Fingers and clothing must be kept out of the hip gears on the left of a child's stepping trainer, where a crank swings beside them. With x forward and z up from the hip axis, and depth measured inward from the bracket's inner face, the gears fill depths 2 to 22 and the crank starts at 28, joined to them by a 64 mm round hub on the axis. The bracket spans x −49 to 114 and z −138 to 38, with bends of 11 mm outside radius and M4 screw holes at (−27, −123), (93, −115) and (93, 20); a cover's walls stand at x −74 and 114 and reach 60 mm outward past the bracket's face. The cover's inner wall stands at depth 56.5 and its foot is open for the crank, whose upper end is round and 70 across; an arm shelf closes the top at z 38. The guard goes in from below once the crank is fitted, carries no load, and is needed 300 times a year.

Only 6 mm separate gears and crank, so the guard has to be thin sheet: 1.5 mm 5052 aluminium, laser cut and folded once. Its wall lies between depths 23.5 and 25, which leaves 1.5 mm to the gears and 3 mm to the crank.

The hub is already in place at fitting. The wall therefore has a notch 68 wide, open at the top and rounded about the axis, and it slides up with 2 mm of gap round the hub.

Above the hub, the wall alone doesn't keep fingers out. On each side of the crank's round end the notch leaves an opening that passes a 13 mm finger, and in the front one the gear's edge rises to 6 mm below the shelf. A second plate of the same sheet therefore closes the notch, from x −60 to 60 and z 10 to 37, cut out round the hub to a radius of 34. It leaves less than 4 mm open round the hub and 1 mm under the shelf. Before cover and shelf go on, it drops in from above on the crank's side, its two open slots over M3 flush-head clinch studs in the wall at (−50, 20) and (50, 20), and lock nuts hold it; 1.5 mm to the crank remains. The plate is a part of its own: the program builds it as `plate`, and its result is the guard alone.

The studs are 8 long and stand 6.5 mm out of the wall, further than the gap to the crank. The crank therefore has to hang straight down while the guard goes in, and the studs then pass 13 mm beside its round end.

A floor folds outward at the bottom and closes the way in from below. In front it stops 1 mm short of the bracket. Behind the bracket a strip about 23 wide runs on for the full 60 mm and shuts the gap to the cover's rear wall.

Three 7.2 mm holes take pressed-in standoffs, 25 long, at the bracket's screw holes. Their heads lie flush, so none of them stands out toward the crank.

The model, in FreeCAD:

```python
"""Left gear guard and the plate that closes its notch, built about the hip's axis: x forward, z up, and y outward from the face toward the crank. The brief's depth is 25 - y."""

import math
import FreeCAD as App
import Part
from FreeCAD import Vector

FRAME_TUBE_H = 25
COLUMN_L = 215
SHELF_T = 3
SHELF_TOP = 846
HIP_X = -139
HIP_Z = 805
BRACKET_Y = 209
BRACKET_Z = (667, SHELF_TOP - SHELF_T)
BAY_X = (FRAME_TUBE_H - COLUMN_L, -FRAME_TUBE_H)
SHIM_T = 2  # the bracket goes in with this much play; a shim of 1 to 3 is picked to fill it
BRACKET_X = (BAY_X[0] + SHIM_T, BAY_X[1])
GEAR_HUB = 64
GEAR_GUARD_T, GEAR_GUARD_GAP, GUARD_STANDOFFS = 1.5, 1, [(-27, -123), (93, -115), (93, 20)]
STANDOFF_L, STANDOFF_D = 25, 7.2
PLATE_STUDS = [(-50, 20), (50, 20)]  # the plate closes the notch above the hub
STUD_D = 3  # M3 flush-head clinch studs, pressed in from the gears' side
HIP_COVER_END = 269
COAT_PLAY = 0.3
HIP_COVER_X = (BRACKET_X[0] - STANDOFF_L - COAT_PLAY, BRACKET_X[1])  # the crank stays over 25 from the cover's front and rear walls


def folded(x, top, low, end, r, t):
    """The section of a sheet folded about the inside radius, from the wall's top to the floor's end."""
    bend = r + t
    middle = Vector(x, bend, low + bend)
    slant = Vector(0, -math.sqrt(0.5), -math.sqrt(0.5))
    a, b = Vector(x, 0, top), Vector(x, 0, low + bend)
    c, d = Vector(x, bend, low), Vector(x, end, low)
    e, f = Vector(x, end, low + t), Vector(x, bend, low + t)
    g, h = Vector(x, t, low + bend), Vector(x, t, top)
    return Part.Face(Part.Wire([
        Part.LineSegment(a, b).toShape(),
        Part.Arc(b, middle + slant * bend, c).toShape(),
        Part.LineSegment(c, d).toShape(),
        Part.LineSegment(d, e).toShape(),
        Part.LineSegment(e, f).toShape(),
        Part.Arc(f, middle + slant * r, g).toShape(),
        Part.LineSegment(g, h).toShape(),
        Part.LineSegment(h, a).toShape(),
    ]))


t, gap, (low, high) = GEAR_GUARD_T, GEAR_GUARD_GAP, (z - HIP_Z for z in BRACKET_Z)
rear, front = HIP_COVER_X[0] + gap - HIP_X, HIP_COVER_X[1] - gap - HIP_X
end, beside_bracket = HIP_COVER_END - BRACKET_Y + STANDOFF_L, BRACKET_X[0] - gap - HIP_X
guard = folded(rear, high - gap, low, end, t, t).extrude(Vector(front - rear, 0, 0))

# The floor's cutout around the bracket
inner = STANDOFF_L - gap
cutout = Part.makeBox(front - beside_bracket, end - inner, -low, Vector(beside_bracket, inner, low))
corner = [e for e in cutout.Edges
          if (e.CenterOfMass - Vector(beside_bracket, inner, low / 2)).Length < 1e-4]
cutout = cutout.makeFillet(12, corner)

# The notch for the gear's hub, open at the top
notch_r = GEAR_HUB / 2 + 2 * gap
notch = Part.Face(Part.Wire([
    Part.Arc(Vector(-notch_r, 0, 0), Vector(0, 0, -notch_r), Vector(notch_r, 0, 0)).toShape(),
    Part.LineSegment(Vector(notch_r, 0, 0), Vector(notch_r, 0, high)).toShape(),
    Part.LineSegment(Vector(notch_r, 0, high), Vector(-notch_r, 0, high)).toShape(),
    Part.LineSegment(Vector(-notch_r, 0, high), Vector(-notch_r, 0, 0)).toShape(),
])).extrude(Vector(0, t, 0))

holes = [Part.makeCylinder(STANDOFF_D / 2, t, Vector(x, 0, z), Vector(0, 1, 0)) for x, z in GUARD_STANDOFFS]
holes += [Part.makeCylinder(STUD_D / 2, t, Vector(x, 0, z), Vector(0, 1, 0)) for x, z in PLATE_STUDS]

for tool in [cutout, notch] + holes:
    guard = guard.cut(tool)

result = guard.removeSplitter()  # the plate is made and fitted separately
Part.show(result)
```
